Four identical distance pieces are needed on each ROV, 1,200 a year. Two hold a lamp carrier ahead of the front frame plate. Two hold a latch bar behind the rear one, just touching the end of a capsule.

- Distance between the clamped faces: 64 mm at both places.
- An M5 screw runs through each and is tightened to about 4 kN.
- A lamp that is run into a structure adds up to 440 N of compression to one of them.
- At the front they pass through a foam float, whose holes are 13 mm at the frame plate and widen forward, and then through holes of at least 15 mm in a plastic fairing; the latch bar is 14 mm wide.
- Permanently in sea water, between anodised aluminium faces.

The load is plain compression along a screw, so a length of tube is enough. I take 6061 tube, 12 mm outside with a 2.5 mm wall, and face both ends to 64 mm. The faced length matters most, since it decides whether the latch bar touches the capsule.

The section is 74.6 mm², so the screw and a knock together give (4,000 + 440) / 74.6 = 60 MPa, far below yield.

The 7 mm bore leaves 1 mm round the M5 screw. Outside, 12 mm passes the float's holes, the tightest, with 0.5 mm all round and stays within the latch bar's width. The posts are tumbled to take off the burrs, then hard anodised like their neighbours, so there is no bare metal pair in the sea.

The part in OpenSCAD (millimetres):

```openscad
// Post. Spacer for the capsule's latch bar and for the lamp yoke.

$fn = 96;

RIB_T = 8;
RIB_Y = [-118, -3, 189, 270];
SPACER_D = 12;
SPACER_WALL = 2.5;
CAPSULE_LENGTH = 232;  // 130 x 260 over its caps; its tube buckles above 85 bar
CAPSULE_FLANGE = 14;
CAPSULE_Y = 92;  // the front end of its tube
LATCH_POST_L = CAPSULE_Y + CAPSULE_LENGTH + CAPSULE_FLANGE - RIB_Y[3] - RIB_T / 2;
eps = 0.01;

module plain_tube(d, wall, length) {
    difference() {
        cylinder(d = d, h = length);
        translate([0, 0, -eps])
            cylinder(d = d - 2 * wall, h = length + 2 * eps);
    }
}

plain_tube(SPACER_D, SPACER_WALL, LATCH_POST_L);
```
